Two site cables with M4 ring lugs arrive from the left at the front of a power shelf, and this part holds the terminals that take them, at 230 V and 27 A. It fits the mouth of an earthed sheet-metal channel 18.9 mm wide and 41.6 high, whose floor and lid are 1 mm thick, and is held by an M3 screw through the left wall, 8 mm behind the mouth and 19 above the channel's floor. Each brass terminal is a 9.5 mm wide pad facing forward, folded back into a 9.5 × 1.2 mm tab that has edge notches 0.8 mm deep, 16 to 19.7 mm behind the pad's rear face; its screw, 6.8 mm left of the tab's middle, runs in a loose M4 nut, 7 mm across flats and 3.2 high. A separate front cover needs one M3 thread at mid-height, 8.5 mm from the channel's right wall; make 20,000 a year, flame-rated.

Glass-filled nylon, PA6-GF30 V0, insulates, resists flame and can be moulded with its own snaps. The front body is 43.2 mm high, so its shoulder stops on the channel's floor and lid edges. A shank 13 mm long fits inside.

The terminals sit 24 mm apart in bays with 1.7 mm walls between them, open at the left for the lugs. Under each pad a hexagonal pocket traps the nut. Screw, lug, pad and nut then close up metal to metal, and the joint doesn't loosen when the plastic creeps.

Each tab passes through a slot of 1.4 × 9.8 mm, and a springy arm drops a barb 0.65 mm into its notch, so the terminals need no fasteners. The slot keeps the tab 3.1 mm from the channel's right wall. Holes for two heat-set M3 inserts take the cover's screw and the side screw.

CAD program (CadQuery, mm):

```python
"""Mains block.

x = 0 is the middle of the power shelf, y = 0 the channel's mouth, with y running into the channel,
and z = 0 the underside of the channel's 1 mm floor.
"""

import math

import cadquery as cq

WIDTH = 442
HEIGHT = 43.6
T = 1
SIDE, MID = WIDTH / 2, HEIGHT / 2
JOGGLE = 1.1
WALL_X = SIDE - JOGGLE  # the outer face of the channel's left wall is at x = -WALL_X
BLOCK_SCREW = (8, 20)
DRAFT = 0.5
NUT = {4: (7, 3.2), 5: (8, 4.7)}  # across flats, high
INSERT_D = 4
BLOCK_X, BLOCK_FLOOR, BLOCK_FRONT, BLOCK_BACK = (-SIDE, -200.2), -9, -16.5, 13
MAINS_X = -210.5
MAINS_Z = (MID + 12, MID - 12)
MAINS_T = 1.2
TAB_X = -203.7
TAB_W = 9.5
BOSS_Y, TAB_NOTCH, TAB_BARB = -3.5, (7, 10.7), 0.65
HOOD_SCREW_X = -208.5


def about(middle, size):
    return middle - size / 2, middle + size / 2


def block(x, y, z):
    centre = (sum(x) / 2, sum(y) / 2, sum(z) / 2)
    return cq.Workplane(origin=centre).box(abs(x[1] - x[0]), abs(y[1] - y[0]), abs(z[1] - z[0]))


def drafted(x, y, z, r=0.5):
    """A rounded rectangle of x by z that narrows from y[0] to y[1]."""
    section = cq.Sketch().rect(abs(x[1] - x[0]), abs(z[1] - z[0]))
    if r:
        section = section.vertices().fillet(r).reset()
    return (
        cq.Workplane("XZ", origin=(sum(x) / 2, y[0], sum(z) / 2))
        .placeSketch(section)
        .extrude(y[0] - y[1], taper=DRAFT)
    )


(x0, x1), z, wall = BLOCK_X, about(MID, HEIGHT - 0.4), 1.7
shank, shank_z, floor = (T - WALL_X + 0.05, x1), about(MID, HEIGHT - 2.6), BLOCK_FLOOR + 2.5

body = drafted(BLOCK_X, (0, BLOCK_FRONT), z, 1.2)
body = body.union(drafted(shank, (0, BLOCK_BACK), shank_z, 1))
for bay in ((z[0] + wall, MID - 5.5), about(MID, 7.6), (MID + 5.5, z[1] - wall)):
    body = body.cut(drafted((x0 - 1, x1 - wall), (BLOCK_FRONT, BLOCK_FLOOR), bay, 0.5))
body = (
    body.union(drafted(about(HOOD_SCREW_X, 7.6), (BLOCK_FLOOR, BLOCK_FRONT), about(MID, 8.6), 1.5))
    .cut(drafted((shank[0] + wall, x1 - wall), (BLOCK_BACK, floor), (shank_z[0] + wall, shank_z[1] - wall), 0.8))
    .union(drafted((shank[0] + 1, shank[0] + 4.3), (floor, BLOCK_BACK), about(BLOCK_SCREW[1], 11)))
    .cut(drafted((x0 + 1.6, x0 + 4.8), (BLOCK_FLOOR, -2), about(MID - 0.5, 5.6), 0.6))
)

nut_r = (NUT[4][0] / 2 + 0.1) / math.cos(math.radians(30))
nut_corners = [
    (nut_r * math.cos(math.radians(a)), nut_r * math.sin(math.radians(a))) for a in range(30, 390, 60)
]

for zc, inward in zip(MAINS_Z, (-1, 1)):  # each terminal traps its nut, and an arm snaps into its tab
    body = (
        body.union(drafted((TAB_X - 2.2, x1 - 1), (floor, BOSS_Y), about(zc, TAB_W + 3.2)))
        .union(drafted((MAINS_X - 5, TAB_X - 1), (floor, BOSS_Y), about(zc, 11.2), 1))
        .cut(block(about(TAB_X, MAINS_T + 0.2), (BLOCK_FLOOR, BOSS_Y), about(zc, TAB_W + 0.3)))
        .cut(block((TAB_X - 1.9, TAB_X), (BLOCK_FLOOR, BLOCK_FLOOR + 1.3), about(zc, TAB_W + 0.3)))
    )
    arm, barb, end = zc + inward * (TAB_W / 2 + 0.15), zc + inward * (TAB_W / 2 - TAB_BARB), TAB_NOTCH[1] - 0.15
    body = body.union(drafted((TAB_X - 2, TAB_X + 0.8), (BOSS_Y, end), (arm, arm + inward * 1.1), 0))
    snap = (
        cq.Workplane("YZ", origin=(TAB_X, 0, 0))
        .polyline([
            (BOSS_Y, arm), (TAB_NOTCH[0], arm - inward * 0.1), (end - 0.8, barb), (end, barb),
            (end, arm + inward * 0.2), (BOSS_Y, arm + inward * 0.2),
        ])
        .close()
        .extrude(MAINS_T / 2, both=True)
    )
    nut = (
        cq.Workplane("XZ", origin=(MAINS_X, BLOCK_FLOOR, zc))
        .polyline(nut_corners)
        .close()
        .extrude(-NUT[4][1])
    )
    body = body.union(snap).cut(nut)

terminal_holes = (
    cq.Workplane("XZ", origin=(0, BLOCK_FLOOR, 0))
    .pushPoints([(MAINS_X, zc) for zc in MAINS_Z])
    .circle(4.6 / 2)
    .extrude(BLOCK_FLOOR - BOSS_Y)
)
hood_hole = cq.Workplane("XZ", origin=(HOOD_SCREW_X, BLOCK_FRONT, MID)).circle(INSERT_D / 2).extrude(-8)
side_hole = cq.Workplane("YZ", origin=(-WALL_X, *BLOCK_SCREW)).circle(INSERT_D / 2).extrude(6)

result = body.cut(terminal_holes).cut(hood_hole).cut(side_hole)
```
